- Holds a camera's pan unit above a robot's deck; 150 a year, outdoors.
- Datum: the pan axis; x across, y to the rear.
- It stands on two rails, 25.4 wide, centred at x ±125, with sliding M6 nuts in their tops. The lid lies 25.4 below the rail tops.
- The pan unit hangs from four M4 screws at (±47, ±35). It is 106 × 84 and reaches 58.2 below this part's under face. It must clear the lid by 5 or more.
- A bearing of 28.575 outside diameter, for the pan shaft, comes down through a 2.5 plate lying on top and is held here.
- A screwdriver must reach a servo screw below (−35.9, 13.1).
- Load: about 0.5 kg, and 1.8 N m of pan torque.

The hanging unit sets the height. It needs 58.2 + 5 − 25.4 = 37.8 mm from rail top to under face. I make it 39, so the bridge is 41.5 high in 2.5 mm sheet and the unit clears the lid by 6.2.

One strip of 5052-H32 with four bends does the job without tooling. The top is 139 wide, enough for the 106 mm unit. The legs slope at 47 degrees down to feet that end at x ±138, covering the rails. It is 89 deep, and the top stands 9 ahead of the feet.

The bearing's seat is bored after bending, to 28.555 mm for a light press fit, so the spread of the bends can't tilt or shift it. The foot holes are 6.6 mm, and the nuts slide, so the bridge settles on the rails without strain. An 8 mm hole passes the screwdriver.

The part in build123d (millimetres):

```python
"""Bridge."""

import math
from build123d import *

SHEET, SHEET_BEND = 2.5, 3  # thickness, inside bend radius
CLEAR = {2: 2.3, 3: 3.4, 4: 4.5, 5: 5.5, 6: 6.6, 8: 8.5}  # clearance holes by screw size
CORNERS = {"front left": (-1, -1), "front right": (1, -1), "rear left": (-1, 1), "rear right": (1, 1)}
BEARING_D = 28.575
METAL_SEAT = BEARING_D - 0.02
RAIL_X = 125
BRIDGE_W, BRIDGE_DEPTH, BRIDGE_H, BRIDGE_TOP_W, BRIDGE_ANGLE, BRIDGE_CORNER = 276, 89, 41.5, 139, 47, 6
BRIDGE_SETBACK = 9  # the feet stand this far behind the top
FOOT_SCREWS = [(sx * RAIL_X, BRIDGE_SETBACK + sy * 34) for sx, sy in CORNERS.values()]
STANDOFFS = [(sx * 47, sy * 35) for sx, sy in CORNERS.values()]
MODULE = 1.5
GEAR_TEETH = 34
PINION_TEETH = 17
PAN_SERVO_ANGLE = 160
GEAR_CENTRES = MODULE * (GEAR_TEETH + PINION_TEETH) / 2
PINION_AT = (GEAR_CENTRES * math.cos(math.radians(PAN_SERVO_ANGLE)), GEAR_CENTRES * math.sin(math.radians(PAN_SERVO_ANGLE)))
ACCESS_HOLE = 8  # to the horn's screw, so that the pan servo can be changed with only the bridge taken off its rails


def bent_strip(corners, thickness, radius):
    """Section of a strip whose middle line runs through the corners, bent to that inside radius."""
    points = [Vector(*p) for p in corners]
    ways = [(b - a).normalized() for a, b in zip(points, points[1:])]
    lefts = [Vector(-way.Y, way.X) * (thickness / 2) for way in ways]
    mitres = [lefts[0], *((lefts[k] + lefts[k + 1]) / (1 + ways[k].dot(ways[k + 1])) for k in range(len(ways) - 1)), lefts[-1]]
    with BuildSketch() as strip:
        Polygon(*[p - m for p, m in zip(points, mitres)], *[p + m for p, m in zip(points, mitres)][::-1], align=None)
        for point, mitre, before, after in zip(points[1:], mitres[1:], ways, ways[1:]):
            inward = mitre if before.cross(after).Z > 0 else -mitre
            fillet(strip.vertices().sort_by_distance(point + inward)[0], radius)
            fillet(strip.vertices().sort_by_distance(point - inward)[0], radius + thickness)
    return strip.sketch


def bridge_line():
    """Middle line of the bridge."""
    top, foot = BRIDGE_H - SHEET / 2, SHEET / 2
    knee = BRIDGE_TOP_W / 2 + (top - foot) / math.tan(math.radians(BRIDGE_ANGLE))
    right = [(BRIDGE_TOP_W / 2, top), (knee, foot), (BRIDGE_W / 2, foot)]
    return [(-x, z) for x, z in right[::-1]] + right


shoulder, knee = (Vector(x, 0, z) for x, z in bridge_line()[3:5])
leg = Plane(shoulder, x_dir=knee - shoulder, z_dir=(knee - shoulder).cross(Vector(0, 1, 0)))
bend = (SHEET_BEND + SHEET / 2) * math.tan(math.radians(BRIDGE_ANGLE / 2))
edge = [(-BRIDGE_W, 0), (bend, 0), ((knee - shoulder).length - bend, BRIDGE_SETBACK), (BRIDGE_W, BRIDGE_SETBACK)]
with BuildPart() as bridge:
    with BuildSketch(Plane.XZ):
        add(bent_strip([(0, shoulder.Z), *bridge_line()[3:]], SHEET, SHEET_BEND))
    extrude(amount=BRIDGE_DEPTH, both=True)
    with BuildSketch(leg):  # the legs lean forward
        Polygon(*[(u, v - BRIDGE_DEPTH / 2) for u, v in edge], *[(u, v + BRIDGE_DEPTH / 2) for u, v in edge[::-1]], align=None)
    extrude(amount=BRIDGE_W, both=True, mode=Mode.INTERSECT)
    fillet(bridge.edges().filter_by(Axis.Z).group_by(Axis.X)[-1], BRIDGE_CORNER)
    mirror(about=Plane.YZ)
    with BuildSketch():
        Circle(METAL_SEAT / 2)  # seat of the FR8 bearing
        with Locations(*STANDOFFS):
            Circle(CLEAR[4] / 2)
        with Locations(*FOOT_SCREWS):
            Circle(CLEAR[6] / 2)
        with Locations(PINION_AT):
            Circle(ACCESS_HOLE / 2)
    extrude(amount=BRIDGE_H, mode=Mode.SUBTRACT)

result = bridge.part
```
